Make the tilting block under a robot's camera head. It houses the tilt drive and swings 45 degrees each way between two uprights.

Datum: the tilt axis, and the middle between the uprights; the drive's output faces +.

- Uprights: inner faces at ±48. Their base lies 62 mm below the axis.
- Drive: 53 mm in diameter from its flange's seat at +11 to +36.5, then 42 mm to +46.5. Screw heads on that step reach +39.5. The output, 35 mm wide, is bolted to the upright at +50. Six M2.5 screws on a 47.5 mm circle hold the drive's flange on its seat, two of them fore and aft. Its motor and circuit board, up to 41 mm wide, reach back to about -31.
- Far end: sealed ball bearing 35 × 47 × 7 mm, outer face at -47.
- Head: flat plate 48 mm above the axis, with M4 screws at ±34 mm fore and aft and ±30 mm aside.
- A 3 mm cable rises to the head at -35.5, through a grommet in the plate. The grommet's lip, 13.5 mm wide, hangs 2 mm below the plate. Rain must stay out.
- Load: a 2 kg head, 120 mm up, at three times gravity.
- 20 a year.

Drive and bearing must share one axis, so a single block of 6061 holds both. The 53 mm pilot and the 42 mm neck behind it are bored in one set-up. The bearing's seat, at the other end, is then bored true to that neck. It is 47.02 mm wide, so the bearing slides in and is glued without force on its balls.

The shoulder at +11 carries the drive's flange on M2.5 threads, 8 mm deep. The neck clears motor and board by 0.5 mm all round.

Below, the outline follows the bore 31 mm from the axis, leaving a 4.5 mm wall and ample room above the yoke. Upward it spreads to 108 mm, for the plate's four M4 threads. The head's 7 N m loads them with about 60 N each. The block is 94 mm wide, 1 mm clear of each upright.

An 8 mm hole leads the cable up from the neck, into a 16 mm recess that clears the lip of the plate's grommet. The grommet seals only the head, so the plate must be bedded on sealant round the recess.

As drawn, rain can reach the drive: the 1 mm gap at its upright leads to the output, and the block alone doesn't seal it. So before the upright goes on, a ring of closed-cell sponge, 42 mm inside, 53 mm outside and 13 mm thick, must be glued into the mouth of the bore, over the screw heads. It has 11.5 mm between the heads and 8.5 mm over them, so it is squeezed by 1.5 mm and 4.5 mm, and slides on the upright with silicone grease. The ring is a separate piece, which the model doesn't show; the block needs no change for it.

The model, in FreeCAD:

```python
"""Tilt body."""

import math
import FreeCAD as App
import Part
from FreeCAD import Vector

BOND = 0.02  # play in a glued seat, for the retaining compound
LEAD = 0.5  # lead-in chamfer
PITCH = {2.5: 0.45, 4: 0.7}
BEARINGS = {6807: (35, 47, 7)}  # bore, outside, width


class SMALL:
    out = 7
    ring = 7
    bore = 53
    neck = 42
    seat = 32
    pcd = 47.5
    m = 2.5
    n = 6
    turn = 30


TILT_Z = 790
HEAD_WAY = -35.5
HEAD_GROMMET = (12, 3, 16)
CHEEK = (48, 62)
TILT_R, TILT_HALF, TILT_TOP, TILT_SCREWS = 31, 47, 54, (34, 30)
HEAD_FOOT = 838


def polar(radius, angle):
    return radius * math.cos(math.radians(angle)), radius * math.sin(math.radians(angle))


def circle_of(diameter, count, start=0):
    return [polar(diameter / 2, start + 360 * k / count) for k in range(count)]


def corners(x, y):
    return [(x, y), (-x, y), (-x, -y), (x, -y)]


def half_section(*steps):
    """The half section of a round piece, through (diameter, z)."""
    points = [Vector(d / 2, 0, z) for d, z in steps]
    return Part.Face(Part.makePolygon(points + points[:1]))


def outline(points):
    """A face through (x, y, radius)."""
    spots = [Vector(x, y, 0) for x, y, radius in points]
    arcs = []
    for k, spot in enumerate(spots):
        radius = points[k][2]
        back = (spots[k - 1] - spot).normalize()
        ahead = (spots[(k + 1) % len(spots)] - spot).normalize()
        half = back.getAngle(ahead) / 2
        inward = (back + ahead).normalize()
        reach = radius / math.tan(half)
        middle = spot + inward * (radius / math.sin(half) - radius)
        arcs.append((spot + back * reach, middle, spot + ahead * reach))
    edges = []
    for k, (start, middle, end) in enumerate(arcs):
        edges.append(Part.Arc(start, middle, end).toShape())
        edges.append(Part.LineSegment(end, arcs[(k + 1) % len(arcs)][0]).toShape())
    return Part.Face(Part.Wire(edges))


def drill(*steps):
    """What a stepped hole takes away, from z = 0 downward."""
    section = half_section((0, steps[0][1]), *steps, *([(0, steps[-1][1])] if steps[-1][0] else []))
    return section.revolve(Vector(0, 0, 0), Vector(0, 0, 1), 360)


def tapped(m, depth):
    """A blind thread, with the tap drill's run-on and point."""
    core, floor = m - PITCH[m], depth + 2 * PITCH[m]
    return drill((m, 0), (m, -depth), (core, -depth), (core, -floor), (0, -floor - 0.3 * core))


def facing(point, way):
    """A place whose z points out of the work."""
    return App.Placement(Vector(*point), App.Rotation(Vector(0, 0, 1), Vector(*way)))


def on_circle(diameter, count, z, start=0, way=1):
    return [facing((x, y, z), (0, 0, way)) for x, y in circle_of(diameter, count, start)]


def flange_screws(j, z, turn=0):
    return on_circle(j.pcd, j.n, z, j.turn + turn)


CHEEK_WEB = (2, 5)
IDLER = 6807
TILT_FACE = CHEEK[0] + CHEEK_WEB[0]  # the tilt reducer's output face


def make_tilt_body():
    """Drawn about the tilt axis, which is z; y points up to the head."""
    j, top, seat, idler = SMALL, HEAD_FOOT - TILT_Z, TILT_FACE - SMALL.out - SMALL.seat, BEARINGS[IDLER][1] + BOND
    shoulder = BEARINGS[IDLER][2] - TILT_HALF
    profile = outline([(-TILT_TOP, top, 2), (-TILT_TOP, top - 6, 2), (-TILT_R - 2, 14, 30), (-TILT_R + 3, -TILT_R, TILT_R - 3), (TILT_R - 3, -TILT_R, TILT_R - 3), (TILT_R + 2, 14, 30), (TILT_TOP, top - 6, 2), (TILT_TOP, top, 2)])
    profile.translate(Vector(0, 0, -TILT_HALF))
    body = profile.extrude(Vector(0, 0, 2 * TILT_HALF))
    # the mouth of the drive's bore must also take a glued sponge ring, not drawn here, to keep rain from the output
    body = body.cut(drill((j.bore + 1, TILT_HALF), (j.bore, TILT_HALF - LEAD), (j.bore, seat), (j.neck, seat), (j.neck, shoulder), (idler, shoulder), (idler, LEAD - TILT_HALF), (idler + 1, -TILT_HALF)))
    for place in flange_screws(j, seat, 90):
        body = body.cut(tapped(j.m, j.ring + 1).transformed(place.toMatrix()))
    for x, z in corners(*TILT_SCREWS):
        body = body.cut(tapped(4, 8.5).transformed(facing((x, top, z), (0, 1, 0)).toMatrix()))
    # cable way to the head
    way = drill((HEAD_GROMMET[2], 0), (HEAD_GROMMET[2], -3), (8, -3), (8, 18 - top))
    return body.cut(way.transformed(facing((0, top, HEAD_WAY), (0, 1, 0)).toMatrix()))


result = make_tilt_body()
Part.show(result)
```
